The battery of an artificial leg is charged without contacts, through a plate on its calf. Design that plate. The datum is the calf's surface at the plate's centre.

Behind the plate sit a coil, 25 mm across and 1.2 mm thick, a ferrite disc, 26 mm and 0.6 mm, and in their middle a magnet, 8 mm across and 3 mm high. The coil should be as near to the outside as strength allows. The charger has a round face, nominally 28 mm across, and a wearer with weak hands must find its place by feel.

The calf has two M3 inserts, 36 mm apart along the leg. Lengthwise it is almost straight; it falls away by about 2.5 mm at 20 mm to either side. Stand no more than 8 mm proud at the middle, as trousers slide over it. Expect knocks and drips. Output is 1,500 a year.

Metal would screen the coil, so the plate is plastic: PC-ABS, which takes knocks and moulds cleanly.

It is a shallow shell with 1.4 mm walls, standing 5 mm proud at the middle. That leaves 3.6 mm inside for the 3 mm magnet. A round recess, 28 mm across and 0.3 mm deep, guides the charger and thins the wall over the coil to 1.1 mm. A small dimple marks its centre.

In outline it is a 40 mm circle drawn out to two ears, 47 mm over all, which hold the screws. These are countersunk M3, 0.6 mm below the face, so cloth doesn't catch. A solid boss under each carries the clamping force to the calf, and not through the thin shell.

The rim follows the calf's curve, so it closes all round. The outer edge is rounded by 1.8 mm, and the sides lean 2 degrees to leave the mould.

CAD program (CadQuery, mm):

```python
"""Charging plate."""

import math
import cadquery as cq

SIDES = (-1, 1)


def sin(degrees):
    return math.sin(math.radians(degrees))


def cos(degrees):
    return math.cos(math.radians(degrees))


def accumulate(values):
    """Running totals of the values."""
    totals, total = [], 0
    for value in values:
        total += value
        totals.append(total)
    return totals


def bisect(values, limit):
    """How many of the rising values are at or below the limit."""
    return sum(value <= limit for value in values)


NECK_Z = 158.5
RIM_Z = 485
SKIN = [
    (NECK_Z, -21, 0, 21, 2, 11, 0, 21, 2, 0),
    (162, -24.5, 0, 24.5, 2, 13, 0, 24.5, 2, 0),
    (168, -27.3, 0, 27, 2, 14.5, 0, 27, 2, 0),
    (177, -28.8, 0, 28.3, 2, 15.5, -1, 29.5, 2.1, 0.2),
    (200, -30.8, 3, 30, 2.15, 16.5, -8, 33.5, 2.6, 0.5),
    (230, -32.4, 10, 31.8, 2.25, 19.5, -14, 44, 3.5, 0.7),
    (260, -33.8, 20, 34.4, 2.33, 25, -20, 56.5, 4.2, 1.1),
    (295, -36.2, 28, 37.7, 2.4, 26.5, -30, 65.5, 5.1, 1.3),
    (335, -39.4, 24, 39.2, 2.45, 20.5, -45, 71, 6, 1.3),
    (370, -41.8, 11, 39.7, 2.22, 11, -55, 74, 6.2, 1.2),
    (405, -44.4, -1, 40.2, 2.04, -1.5, -65, 77, 6.2, 0.7),
    (421, -47.2, -5, 41.6, 2, -5.5, -70, 78, 6.4, 0.4),
    (436, -50, -8, 43, 2, -8, -70, 79, 7, 0),
    (RIM_Z + 3, -50.2, -8, 43, 2, -8, -70, 80, 7.5, 0),
]
CREASE_RUNOUT = 14
BOW_STEPS = (10,) * 9 + (6, 3, 1.5)  # shares of a section between its apex and the crease
PORT_X, PORT_Z, PORT_TILT = 49.1, 242, 23  # centre of the charging plate on the calf
PORT_D, PORT_SCREWS, PORT_EAR_R, PORT_H, PORT_SCREW_H, PORT_T, PORT_FACE_D, PORT_DIMPLE_D = 40, 36, 5.5, 5, 4.4, 1.4, 28, 3
PORT = cq.Location(cq.Plane((PORT_X, 0, PORT_Z), (0, 1, 0), (cos(PORT_TILT), 0, -sin(PORT_TILT))))


def rod(d, z0, z1):
    return cq.Workplane("XY", origin=(0, 0, z0)).circle(d / 2).extrude(z1 - z0)


def even(rows, count):
    """Rows at even steps, on curves that pass through the given ones and never overshoot them."""
    steps = [math.hypot(b[0] - a[0], b[1] - a[1]) for a, b in zip(rows, rows[1:])]
    rates = [[(v - u) / h for u, v in zip(a, b)] for a, b, h in zip(rows, rows[1:], steps)]
    slopes = [rates[0], *([2 * p * q / (p + q) if p * q > 0 else 0 for p, q in zip(a, b)] for a, b in zip(rates, rates[1:])), rates[-1]]
    starts, out = [0, *accumulate(steps)], []
    for i in range(count):
        s = i * starts[-1] / (count - 1)
        k = min(bisect(starts, s), len(steps)) - 1
        t, h = (s - starts[k]) / steps[k], steps[k]
        out.append([(1 + 2 * t) * (1 - t) ** 2 * a + t * (1 - t) ** 2 * h * p + t * t * (3 - 2 * t) * b + t * t * (t - 1) * h * q for a, b, p, q in zip(rows[k], rows[k + 1], slopes[k], slopes[k + 1])])
    return out


def bow(z, apex, centre, power, crease_x, crease_y, ridge):
    """Points of a superellipse from its apex to the crease, where it flares by `ridge`."""
    def width(x):
        return max(1 - abs((x - centre) / (apex - centre)) ** power, 0) ** (1 / power)

    xs = [apex + (crease_x - apex) * (k / 300) ** power for k in range(301)]
    fine = [cq.Vector(x, crease_y * width(x) / width(crease_x) + ridge * max(1 - abs(x - crease_x) / CREASE_RUNOUT, 0) ** 3, z) for x in xs]
    run = [0, *accumulate((b - a).Length for a, b in zip(fine, fine[1:]))]
    spots = [(bisect(run, s := run[-1] * share / sum(BOW_STEPS)) - 1, s) for share in accumulate(BOW_STEPS[:-1])]
    return [fine[0], *(fine[i] + (fine[i + 1] - fine[i]) * ((s - run[i]) / (run[i + 1] - run[i])) for i, s in spots), fine[-1]]


def frame_section(row):
    z, front, widest, half, full, crease, centre, rear, rear_full, ridge = row
    crease_y = half * (1 - abs((crease - widest) / (front - widest)) ** full) ** (1 / full)
    shin, calf = bow(z, front, widest, full, crease, crease_y, ridge), bow(z, rear, centre, rear_full, crease, crease_y, ridge)
    half = [*calf, *shin[-2::-1]]
    points, steps = [*half[1:], *(cq.Vector(p.x, -p.y, z) for p in half[-2::-1])], 2 * (BOW_STEPS + BOW_STEPS[::-1])
    return cq.Wire.assembleEdges([cq.Edge.makeSpline(points, periodic=True, parameters=[0, *accumulate(steps[1:] + steps[:1])])])


def skin():
    return cq.Solid.makeLoft([frame_section(row) for row in even(SKIN, 56)])


def diamond(inset, top, blend):
    """The charging plate's rounded diamond, from deep in the calf up to `top`."""
    y, r, ear = PORT_SCREWS / 2, PORT_D / 2 - inset, PORT_EAR_R - inset
    angle = math.degrees(math.asin((r - ear) / y))  # where the straight sides touch the arcs
    c, s = cos(angle), sin(angle)
    return (
        cq.Workplane("XY", origin=(0, 0, top))
        .moveTo(r * c, -r * s)
        .threePointArc((r, 0), (r * c, r * s))
        .lineTo(ear * c, y + ear * s)
        .threePointArc((0, y + ear), (-ear * c, y + ear * s))
        .lineTo(-r * c, r * s)
        .threePointArc((-r, 0), (-r * c, -r * s))
        .lineTo(-ear * c, -y - ear * s)
        .threePointArc((0, -y - ear), (ear * c, -y - ear * s))
        .close()
        .extrude(-14, taper=-2)
        .faces(">Z")
        .edges()
        .fillet(blend)
    )


def port_outside():
    screws = [(0, s * PORT_SCREWS / 2) for s in SIDES]
    return (
        diamond(0, PORT_H, 1.8)
        .cut(rod(PORT_FACE_D, PORT_H - 0.3, PORT_H))  # the charger's seat
        .cut(rod(PORT_DIMPLE_D, PORT_H - 0.45, PORT_H))
        .copyWorkplane(cq.Workplane("XY", origin=(0, 0, PORT_SCREW_H)))
        .pushPoints(screws)
        .circle(3.36)
        .cutBlind(2)
        .pushPoints(screws)
        .cskHole(2 * 1.7, 2 * 3.36, 90, depth=15)
    )


def port_inside():
    hollow = diamond(PORT_T, PORT_H - PORT_T, 0.5)
    for s in SIDES:
        hollow = hollow.cut(cq.Workplane(obj=cq.Solid.makeCone(4.9, 5.2, 16, cq.Vector(0, s * (PORT_SCREWS / 2 + 1), -12))))  # screw boss
    return hollow


result = port_outside().cut(port_inside()).cut(cq.Workplane(obj=skin().moved(PORT.inverse)))
```
